Please design the first compound gear after the motor in a micro servo. It runs greased on a fixed, hardened 0.8 mm pin at 12,500 rpm. Z 0 is the deck; mm.

The motor's pinion stands 3.75 away: module 0.15, 10 teeth, 20°, shift +0.4, teeth thinned by 0.012, reaching Z 0.9. Reduce 4:1 from it. Your gear then drives a wheel 3.9 away: module 0.15, 40 teeth, shift -0.4, Z 0.95 to 1.55, at 3.33:1. It rests on a land at Z 0.15, and another gear, underside at Z 1.75, rides on its top. The room is 7.2 wide, but up to Z 0.6 a lip narrows it to 6.5.

At stall it carries 2.9 mN m. A tight mesh would stall the motor, so leave some backlash. The shop can't hob below module 0.3. Quantity: 1,500 a year.

Module 0.15 is out of reach of the hobs, and pressing a separate pinion onto a wheel would still leave both to be cut. So wheel and pinion are moulded as one from 16MnCr5 powder and sintered. The ends are then ground, the bore broached and the gear case hardened to wear well on the pin.

The ratios give a 40-tooth wheel and a 12-tooth pinion. The wheel is shifted -0.4 to match its driver and is 6.18 mm across, which leaves 0.16 mm on either side inside the lip. The pinion is shifted +0.4, and its tips are shortened to stay blunt. The wheel's teeth are thinned so that the motor mesh has 0.032 mm of backlash.

The wheel's face is 0.6 mm, from Z 0.15 to 0.75. The pinion runs on to Z 1.72, past the wheel it drives, and leaves 0.03 mm under the gear that rides on it. The bore is 0.808 mm, for 0.008 mm of play, with 0.35 mm of steel under the pinion's teeth.

CAD program (CadQuery, mm):

```python
"""First gear."""

import math
import cadquery as cq

STAGES = [(0.15, 10, 40, 0.6), (0.15, 12, 40, 0.6), (0.15, 12, 40, 0.6), (0.15, 12, 40, 1.1), (0.2, 11, 33, 2)]
PRESSURE_ANGLE, SHIFT = 20, 0.4
PINION_TOOTH, WHEEL_TOOTH = (0.9, 1.4), (1, 1.25)  # addendum and dedendum in modules: the pinions have blunt tips and deep roots
BACKLASH, PINION_THINNING = [0.032, 0.032, 0.032, 0.024, 0.018], 0.012
LEVEL_GAPS = [0.15, 0.2, 0.2, 0.2, 0.25]
END_PLAY = 0.03
LEVELS = [sum(s[3] for s in STAGES[:k]) + sum(LEVEL_GAPS[:k + 1]) for k in range(len(STAGES))]
WHEEL_TOPS = [z + s[3] for z, s in zip(LEVELS, STAGES)]
GEAR_TOPS = [z - END_PLAY for z in LEVELS[2:4]] + [z + END_PLAY for z in WHEEL_TOPS[3:]]  # gears 3 and 4 ride on the pinions of gears 1 and 2
PIN_B_D = 1
PIN_C_D = 0.8
PIN_PLAY = 0.008
GEAR_BORES = [pin + PIN_PLAY for pin in (PIN_C_D, PIN_B_D, PIN_C_D, PIN_B_D)]


def polar(radius, angle):
    return radius * math.cos(angle), radius * math.sin(angle)


def level(z):
    return cq.Workplane("XY", origin=(0, 0, z))


def teeth_outline(plane, module, teeth, shift, tooth, thinning, gap_first=False):
    """Involute spur teeth with round roots; a tooth, or a gap, lies on +X."""
    alpha = math.radians(PRESSURE_ANGLE)
    pitch_r = module * teeth / 2
    base_r = pitch_r * math.cos(alpha)
    tip_r, root_r = pitch_r + module * (tooth[0] + shift), pitch_r - module * (tooth[1] - shift)
    foot_r = max(base_r, root_r + 0.3 * module)
    flank_r = (foot_r + tip_r) / 2
    thickness = module * (math.pi / 2 + 2 * shift * math.tan(alpha)) - thinning
    step = 2 * math.pi / teeth

    def half(r):
        roll = math.acos(min(1, base_r / r))
        return thickness / (2 * pitch_r) + (math.tan(alpha) - alpha) - (math.tan(roll) - roll)

    outline = plane.moveTo(*polar(foot_r, step * 0.5 * gap_first - half(foot_r)))
    for k in range(teeth):
        mid = step * (k + 0.5 * gap_first)
        outline = (
            outline
            .threePointArc(polar(flank_r, mid - half(flank_r)), polar(tip_r, mid - half(tip_r)))
            .lineTo(*polar(tip_r, mid + half(tip_r)))
            .threePointArc(polar(flank_r, mid + half(flank_r)), polar(foot_r, mid + half(foot_r)))
            .threePointArc(polar(root_r, mid + step / 2), polar(foot_r, mid + step - half(foot_r)))
        )
    return outline.close()


def pinion_outline(plane, stage):
    module, teeth, _, _ = STAGES[stage]
    return teeth_outline(plane, module, teeth, SHIFT, PINION_TOOTH, PINION_THINNING)


def wheel_outline(plane, stage):
    """A gap faces the pinion that drives it."""
    module, _, teeth, _ = STAGES[stage]
    return teeth_outline(plane, module, teeth, -SHIFT, WHEEL_TOOTH, BACKLASH[stage] - PINION_THINNING, gap_first=teeth % 2 == 0)


k = 0
top = GEAR_TOPS[0]
bore = GEAR_BORES[0]

# no hob in stock is under module 0.3, so they are moulded in one from steel powder
face = STAGES[k][3]
wheel = wheel_outline(level(LEVELS[k]), k).extrude(face)
pinion = pinion_outline(level(WHEEL_TOPS[k]), k + 1).extrude(top - WHEEL_TOPS[k])

result = wheel.union(pinion).faces(">Z").workplane(origin=(0, 0, top)).hole(bore)
```
